This is the outside of a prosthetic forearm: it joins a powered hand to the cup that holds the wearer's limb, and houses battery, switch and charge port. Measuring back from the wrist's front face, a 47 mm spigot reaches from 2 to 17 mm behind a 53 mm collar, with four radial M3 screws at 11 mm. The inner cup fills the far end, 87.6 mm across at 200 mm, and takes four M3 screws at 180 mm. The pack, 71 x 37 x 20 mm, lies lengthwise from 52 mm back, its underside 22 mm off the axis opposite the switch; it goes in from the elbow end and has its supply plug on top near the front and its charging plug on top, 5 mm from the rear end. The oval switch, 24 x 20 mm with a 16 mm body, sits at 74 mm and snaps behind a 3 mm panel; the M8 port sits at 110 mm. Loads are 294 N of pull and 49 N across, 180 mm ahead of the wrist. All 1,000 a year differ, each following one wearer's measurements.

No two sockets are alike, so any mould or lay-up form would be used once. I print it in PA12 and paint it against dirt and sweat.

The wall is 2.6 mm. Just behind the spigot, where that wall is narrowest, 49 N at about 197 mm gives less than 2 MPa away from the holes. At the spigot's screws the wall is nearly 4 mm, which leaves depth for the countersunk heads, and the bore has 0.1 mm of play a side. Printed PA12 can stray by some 0.3 mm on such a bore, more than that play, so this bore and the mouth round the inner cup stay unpainted, and are dressed to 47.2 and 87.8 mm if they come out tight.

Printing lets the battery's pocket grow out of the wall. It has 1.6 mm walls, 0.3 mm of play at each flank and a chamfered mouth toward the elbow. Its roof covers only the rear 40 mm, so the plug at the front stays free, and the pocket ends 9 mm short of the pack, clear of the charging plug.

The wall is curved, but the switch's catches and the port's nut need flat seats. Two discs inside provide them, 21 and 14 mm across. Outside, the switch lies in an oval recess 1.2 mm deep.

The model, in FreeCAD:

```python
"""Outer socket.

z = 0 is the wrist's front face and z points to the hand, so places behind that face are negative; the names in _X hold places along z.
The switch lies on +x.
"""

import math
import FreeCAD as App
import Part
from FreeCAD import Vector


def polar(radius, angle):
    return (radius * math.cos(math.radians(angle)), radius * math.sin(math.radians(angle)))


SINK_M3 = 6.7
COLLAR_H = 2
SPIGOT_D = 47
SPIGOT_L = 15
SOCKET_SCREW_X = -11
WRIST_END = -COLLAR_H - SPIGOT_L
SOCKET_ROWS = [(26.3, -2), (29, -22), (31.6, -43), (34.4, -63), (38, -86), (41.2, -107), (44.6, -145), (46.5, -200)]
SOCKET_T = 2.6
AXIS_HEIGHT, SOCKET_END = SOCKET_ROWS[-1]
PRINT_PLAY = 0.1  # a side
SWITCH_X = -74
SWITCH_SIZE = (24, 20)
SWITCH_D = 16
SWITCH_SINK = 1.2
PORT_X = -110
PORT_TURN = 8
PORT_D = 8
SWITCH_PANEL, PORT_PANEL = (21, 3), (14, 3.4)  # flats inside the wall: diameter, thickness
BATTERY = (71, 37, 20)
BATTERY_X = -52
BATTERY_DROP = 22
BAY_T, BAY_PLAY, BAY_L, BAY_ROOF = 1.6, 0.3, 62, 40  # the battery's pocket
BRIM_SCREW_X = -180


def facing(origin, normal):
    return App.Placement(origin, App.Rotation(Vector(0, 0, 1), normal))


def drilled(d, depth, sink, point=118):
    """A countersunk hole down from z = 0 with the drill's point."""
    wall = [(sink / 2 + 0.8, 0.8), (d / 2, d / 2 - sink / 2)]
    return turned((0, 0.8), *wall, (d / 2, -depth), (0, -depth - d / 2 / math.tan(math.radians(point / 2))))


def turned(*points):
    """A profile of (radius, z) revolved about z."""
    profile = Part.makePolygon([Vector(r, 0, z) for r, z in [*points, points[0]]])
    return Part.Face(profile).revolve(Vector(0, 0, 0), Vector(0, 0, 1), 360)


def spline(points):
    """A smooth curve through places of (radius, z)."""
    curve = Part.BSplineCurve()
    curve.interpolate([Vector(r, 0, z) for r, z in points])
    return curve


socket_line = spline(SOCKET_ROWS)


def socket_radius(z):
    level = Part.Plane(Vector(0, 0, z), Vector(0, 0, 1))
    return socket_line.intersectCS(level)[0][0].X


def on_socket(z, turn=0, sink=0):
    """A place on the socket's outside: z out of the wall, x toward the hand."""
    flare = (socket_radius(z - 1) - socket_radius(z + 1)) / 2
    out = Vector(1, 0, flare).normalize()
    rotation = App.Rotation(Vector(-flare, 0, 1), Vector(0, -1, 0), Vector(1, 0, flare), "ZXY")
    place = App.Placement(Vector(socket_radius(z), 0, z) - out * sink, rotation)
    return App.Placement(Vector(0, 0, 0), App.Rotation(Vector(0, 0, 1), turn)) * place


def socket_screws(z):
    """Four countersunk heads, flush with the wall."""
    radius = socket_radius(z) - 0.2
    return [facing(Vector(*polar(radius, turn), z), Vector(*polar(1, turn), 0)) for turn in range(0, 360, 90)]


def battery_bed():
    """The front edge of the battery's underside: z up from it, x toward the hand."""
    rotation = App.Rotation(Vector(0, 0, 1), Vector(0, -1, 0), Vector(1, 0, 0), "ZXY")
    return App.Placement(Vector(-BATTERY_DROP, 0, BATTERY_X), rotation)


def socket_core(inset):
    return turned((0, -COLLAR_H), *[(r - inset, z) for r, z in SOCKET_ROWS], (0, SOCKET_END))


def switch_seat():
    length, width = SWITCH_SIZE[0] + 0.4, SWITCH_SIZE[1] + 0.4
    r, c = width / 2, (length - width) / 2
    edges = [
        Part.LineSegment(Vector(-c, -r, 0), Vector(c, -r, 0)).toShape(),
        Part.Arc(Vector(c, -r, 0), Vector(c + r, 0, 0), Vector(c, r, 0)).toShape(),
        Part.LineSegment(Vector(c, r, 0), Vector(-c, r, 0)).toShape(),
        Part.Arc(Vector(-c, r, 0), Vector(-c - r, 0, 0), Vector(-c, -r, 0)).toShape(),
    ]
    return Part.Face(Part.Wire(edges))


def battery_bay():
    """A pocket that is open toward the elbow; its side walls run down to the socket's wall"""
    width, height = BATTERY[1] + 2 * BAY_PLAY, BATTERY[2] + BAY_PLAY
    bay = Part.makeBox(BAY_L + BAY_T, width + 2 * BAY_T, 25 + height + BAY_T, Vector(-BAY_L, -width / 2 - BAY_T, -25))
    bay = bay.cut(Part.makeBox(BAY_L + BAY_T, width, 25 - BAY_T, Vector(-BAY_L, -width / 2, -25)))
    bay = bay.cut(Part.makeBox(BAY_L, width, height, Vector(-BAY_L, -width / 2, 0)))
    mouth = [
        e for e in bay.Edges
        if e.CenterOfMass.x < -BAY_L + 0.01
        and abs(e.CenterOfMass.y) < width / 2 + 0.01
        and -0.01 < e.CenterOfMass.z < height + 0.01
    ]
    bay = bay.makeChamfer(0.8, mouth)
    # leaves the pack's socket free
    bay = bay.cut(Part.makeBox(BAY_L, 2 * width, 10, Vector(BAY_ROOF - BAY_L, -width, height - 4)))
    return bay.transformed(battery_bed().toMatrix()).common(socket_core(1))


seat, step = SPIGOT_D / 2 + PRINT_PLAY, WRIST_END + 0.5
inside = [(socket_radius(z) - SOCKET_T, z) for z in (step, *(z for _, z in SOCKET_ROWS[2:-1]))] + [(AXIS_HEIGHT - SOCKET_T, SOCKET_END)]
front = [SOCKET_ROWS[0], (seat + 0.4, -COLLAR_H), (seat, -COLLAR_H - 0.4), (seat, step), inside[0]]
profile = Part.Wire([
    *Part.makePolygon([Vector(r, 0, z) for r, z in front]).Edges,
    spline(inside).toShape(),
    Part.makeLine(Vector(inside[-1][0], 0, SOCKET_END), Vector(AXIS_HEIGHT, 0, SOCKET_END)),
    socket_line.toShape(),
])
socket = Part.Face(profile).revolve(Vector(0, 0, 0), Vector(0, 0, 1), 360)
socket = socket.fuse(battery_bay()).removeSplitter()

for place, (d, thick) in ((on_socket(SWITCH_X, 0, SWITCH_SINK), SWITCH_PANEL), (on_socket(PORT_X, -PORT_TURN), PORT_PANEL)):
    panel = Part.makeCylinder(d / 2, 2, Vector(0, 0, -thick))
    socket = socket.fuse(panel.transformed(place.toMatrix())).removeSplitter()

screw = drilled(3.2, 5, sink=SINK_M3)
for place in socket_screws(SOCKET_SCREW_X) + socket_screws(BRIM_SCREW_X):
    socket = socket.cut(screw.transformed(place.toMatrix()))

recess = switch_seat().extrude(Vector(0, 0, 4))
socket = socket.cut(recess.transformed(on_socket(SWITCH_X, 0, SWITCH_SINK).toMatrix()))

for place, d in ((on_socket(SWITCH_X), SWITCH_D), (on_socket(PORT_X, -PORT_TURN), PORT_D)):
    hole = Part.makeCylinder(d / 2 + 0.1, 10, Vector(0, 0, -5))
    socket = socket.cut(hole.transformed(place.toMatrix()))

result = socket.removeSplitter()
Part.show(result)
```
